A lid is needed over the position encoder at the back of an industrial motor, removable for service. Its datum is the joint with the rear casting, a flat face 85 mm across with a central recess 74.5 mm wide and 2 mm deep, and, in ears that stand out from it, four M4 threads on a radius of 43.7 mm at 45° to the vertical. The encoder is 36 mm across and stands 7 mm past the joint. Its leads circle it within a radius of 33.5 mm, up to 5.5 mm past the joint. A 76 × 1.5 O-ring must keep out coolant jets and dust. It carries no load beyond knocks in handling. It is earthed through the joint, where the casting is bare metal. Yearly need: 12,000.

Die-cast A380 gives a stiff lid with its screw holes and O-ring groove already formed, so one turning cut on the joint face and spigot finishes it before paint. Both are masked from the paint: bare metal there earths the lid, and a coat would fill the spigot's play of 0.05 mm a side.

The cup is 13 mm deep with a 2.5 mm floor. That leaves 10.5 mm inside, 3.5 mm clear of the encoder. The spigot is 74.4 mm across and 1.8 mm high, so it centres the lid without touching the recess floor.

The groove is 1.15 mm deep and squeezes the 1.5 mm cord by 23 %. Its inner wall is 77 mm across, so the 76 mm ring is stretched by 1.3 % and stays in place while the lid is offered up. Four ears on a 4 mm rim carry the screws outside the seal, which keeps their holes out of the leak path. A 15 mm wide lug stands on top.

CAD program (build123d, mm):

```python
"""Encoder cover. The joint is z = 0, the cup runs from it toward -Z and the spigot toward +Z; +Y is up."""

import math
from functools import cache
from build123d import *

STOCK = 0.5  # left on the castings' machined faces
DRAFT = 1.2
LEAD_IN = 0.5
CLEAR_DRILL = {3: 3.4, 4: 4.5}
CONE_D = (101, 85)
COVER_SCREW_R = 43.7
COVER_SCREWS = [(COVER_SCREW_R * math.cos(math.radians(a)), COVER_SCREW_R * math.sin(math.radians(a))) for a in range(45, 360, 90)]
EAR_R = 4.1
EAR_FLANK = 40
COVER_L = 13
COVER_RIM = 4
COVER_D = 76.5
COVER_WALL = 2.5
COVER_SPIGOT = (74.5, 1.8)
COVER_GROOVE = (77, 80.8, 1.15)  # for an O-ring 76 x 1.5, which its stretch of 1.3 % keeps in
COVER_LUG = (15, 42.3)


def lean(depth, degrees=DRAFT):
    """What a drafted face gains over a depth."""
    return abs(depth) * math.tan(math.radians(degrees))


def outline(points, plane=Plane.XZ):
    """A closed outline; a third number rounds that corner. On the default plane it is (radius, z), to be revolved."""
    corners = [p[:2] for p in points]
    if sum(a[0] * b[1] - a[1] * b[0] for a, b in zip(corners, corners[1:] + corners[:1])) < 0:
        corners.reverse()
    with BuildSketch(plane) as sketch:
        Polygon(*corners, align=None)
        for x, y, *radius in points:
            if radius:
                fillet(sketch.vertices().sort_by_distance((x, y, 0))[0], radius[0])
    return sketch.sketch


def ears(z):
    """The four screw ears, of the same outline as those on the rear casting."""
    tip = COVER_SCREW_R + EAR_R / math.sin(math.radians(EAR_FLANK))
    root = CONE_D[1] / 2 - 4.5
    half = lean(tip - root, EAR_FLANK)
    ear = outline([(root, -half), (tip, 0, EAR_R), (root, half)], Plane.XY.offset(z))
    return [ear.rotate(Axis.Z, a) for a in range(45, 360, 90)]


@cache
def cover_casting():
    r, rim = COVER_D / 2, CONE_D[1] / 2
    spigot, spigot_h = COVER_SPIGOT[0] / 2, COVER_SPIGOT[1]
    with BuildPart() as casting:
        revolve(outline([(0, -COVER_L), (r - 0.2, -COVER_L, 3), (r + 0.2, -COVER_RIM, 0.8), (rim - 0.15, -COVER_RIM, 0.6), (rim, STOCK), (0, STOCK)]), Axis.Z)
        for ear in ears(STOCK):
            extrude(ear, amount=-COVER_RIM - STOCK, taper=DRAFT)
        half = COVER_LUG[0] / 2
        extrude(outline([(-half, 33), (half, 33), (half, COVER_LUG[1], 1), (-half, COVER_LUG[1], 1)], Plane.XY.offset(STOCK)), amount=0.3 - COVER_L - STOCK, taper=DRAFT)
        revolve(outline([(0, 0), (spigot + 0.5, 0), (spigot + 0.35, spigot_h + STOCK), (0, spigot_h + STOCK)]), Axis.Z)
        revolve(outline([(0, COVER_WALL - COVER_L), (r - COVER_WALL - 0.5, COVER_WALL - COVER_L, 1.5), (r - COVER_WALL + 0.1, 3), (0, 3)]), Axis.Z, mode=Mode.SUBTRACT)
        inner, outer, depth = COVER_GROOVE[0] / 2, COVER_GROOVE[1] / 2, COVER_GROOVE[2]
        revolve(outline([(inner, -depth), (outer, -depth), (outer + 0.1, 1), (inner - 0.1, 1)]), Axis.Z, mode=Mode.SUBTRACT)
        with Locations(*[(x, y, 1) for x, y in COVER_SCREWS]):
            Cone(CLEAR_DRILL[4] / 2 - 0.1, CLEAR_DRILL[4] / 2 + 0.15, COVER_RIM + 1.1, align=(Align.CENTER, Align.CENTER, Align.MAX), mode=Mode.SUBTRACT)
    return casting.part


spigot, spigot_h = COVER_SPIGOT[0] / 2 - 0.05, COVER_SPIGOT[1]
with BuildPart() as cover:
    add(cover_casting())
    revolve(outline([(55, 0), (spigot, 0), (spigot, spigot_h - LEAD_IN), (spigot - LEAD_IN, spigot_h), (30, spigot_h), (30, 3), (55, 3)]), Axis.Z, mode=Mode.SUBTRACT)

result = cover.part
```
